Two identical joints in each car door handle link a steel rod to a lever, so we need 200,000 of these connectors a year. The lever is 2 mm thick with a plain 6 mm eye. The rod is 3.5 mm round wire, bent square with a 4.5 mm radius on its centreline: its short leg passes through the eye, and its long run lies parallel to the lever, centred 6 mm above its face. Rod and connector must swivel together in the eye without rattling. The joint carries 40 N at each opening. If the latch jams, about 285 N can reach it before the rod bends. It is fitted by hand, without tools, inside a door at -40 to 85 C.

Fitting by hand calls for snaps, and a swivel calls for a slippery material, so this is an acetal moulding.

A bush goes through the eye. It is split by a 1.6 mm slit, so its 7.2 mm barbs can close to pass the 6 mm hole and spring out behind it. The bush is 6.4 mm across the slit when free, so the eye keeps it lightly squeezed and it can't rattle. The rod's leg then fills the bore, 3.65 mm when closed, and the barbs can no longer close: the rod locks the clip.

Two jaws, 8 to 14 mm from the eye's axis, snap sideways over the rod's run. Their mouth is 2.9 mm for a 3.5 mm rod, with a flared lead-in, and the outer jaw is 1.6 mm thick.

The rod's load acts along the slit, which the eye closes to 1.2 mm, so at 285 N the rod's leg presses on the bush with 285 / ((3.5 - 1.2) x 2) = 62 MPa. Acetal yields at about 65 MPa at 23 C, so it only just bears this briefly. At 85 C it yields at about 40 MPa, and a jam can crush the bush. The steel leg stays in the eye and still links rod and lever, but with up to 1.1 mm of slack, so the clip must be replaced after a jam in a hot door.

The model, in OpenSCAD:

```openscad
// Rod clip.

$fn = 96;

LEVER_T = 2;
ROD_D = 3.5;
ROD_LIFT = 6;
ROD_BORE = 3.65;

CLIP_T = 1.5;
CLIP_R = 4.8;
JAW_X0 = 8;
JAW_X1 = 14;
JAW_T = 1.6;
JAW_GAP = 2.9;

BUSH_D = 5.9;
EYE_D = 6;
SPREAD = 0.4;  // the eye closes the bush by its spread
BARB_W = 7.2;
BARB_L = 2;
BARB_LEAD = 18;
SLIT_W = 1.6;
SLIT_Z = 4;

reach = LEVER_T + 0.3;
wide = ROD_BORE / 2 + JAW_T;

// Corners above the x axis, followed by their images below it.
function mirrored(half) = concat(
    half,
    [for (i = [len(half) - 1 : -1 : 0]) [half[i][0], -half[i][1]]]
);

// Slot along y, measured over its round ends.
module slot(length, d) {
    hull()
        for (s = [-1, 1])
            translate([0, s * (length - d) / 2])
                circle(d = d);
}

module clip_bore() {
    linear_extrude(4 * ROD_LIFT, center = true)
        slot(ROD_BORE + SPREAD, ROD_BORE);
}

module plate() {
    linear_extrude(CLIP_T) {
        circle(CLIP_R);
        polygon(mirrored([[0, wide + 0.5], [JAW_X1, wide]]));
    }
}

module bush() {
    mirror([0, 0, 1])
        linear_extrude(reach)
            slot(EYE_D + SPREAD, BUSH_D);
}

module barb() {
    translate([0, 0, -reach])
        mirror([0, 0, 1])
            hull()
                for (s = [-1, 1])
                    translate([0, s * (BARB_W - BUSH_D) / 2, 0])
                        cylinder(h = BARB_L, r1 = BUSH_D / 2,
                                 r2 = BUSH_D / 2 - BARB_L * tan(BARB_LEAD));
}

module collar() {
    collar_r = CLIP_R - 0.5;
    linear_extrude(ROD_LIFT)
        difference() {
            circle(collar_r);
            translate([0, -CLIP_R])
                square(2 * CLIP_R);
        }
}

module slit() {
    translate([-JAW_X0, -SLIT_W / 2, SLIT_Z - 2 * ROD_LIFT])
        cube([2 * JAW_X0, SLIT_W, 2 * ROD_LIFT]);
}

module jaw_profile() {
    top = ROD_LIFT + wide;
    back_r = 2;
    lip_r = 0.6;
    difference() {
        hull() {
            translate([-wide - 0.5, 0])
                square([2 * wide + 0.5, ROD_LIFT]);
            translate([wide - back_r, top - back_r])
                circle(back_r);
            translate([-wide - 0.5 + lip_r, top - lip_r])
                circle(lip_r);
        }
        translate([0, ROD_LIFT]) {
            circle(d = ROD_BORE);
            polygon(mirrored([
                [0, JAW_GAP / 2],
                [-wide / 2, JAW_GAP / 2],
                [-wide - 1, ROD_D * 2 / 3]
            ]));
        }
    }
}

module jaws() {
    jaw_l = JAW_X1 - JAW_X0;
    translate([JAW_X0, 0, 0])
        rotate([90, 0, 90])
            linear_extrude(jaw_l)
                jaw_profile();
}

// A split bush snaps into the lever's eye, and the rod's leg then keeps it spread;
// two jaws snap sideways over the rod.
module rod_clip() {
    difference() {
        union() {
            difference() {
                union() {
                    plate();
                    bush();
                    barb();
                    collar();
                }
                slit();
            }
            jaws();
        }
        clip_bore();
    }
}

rod_clip();
```
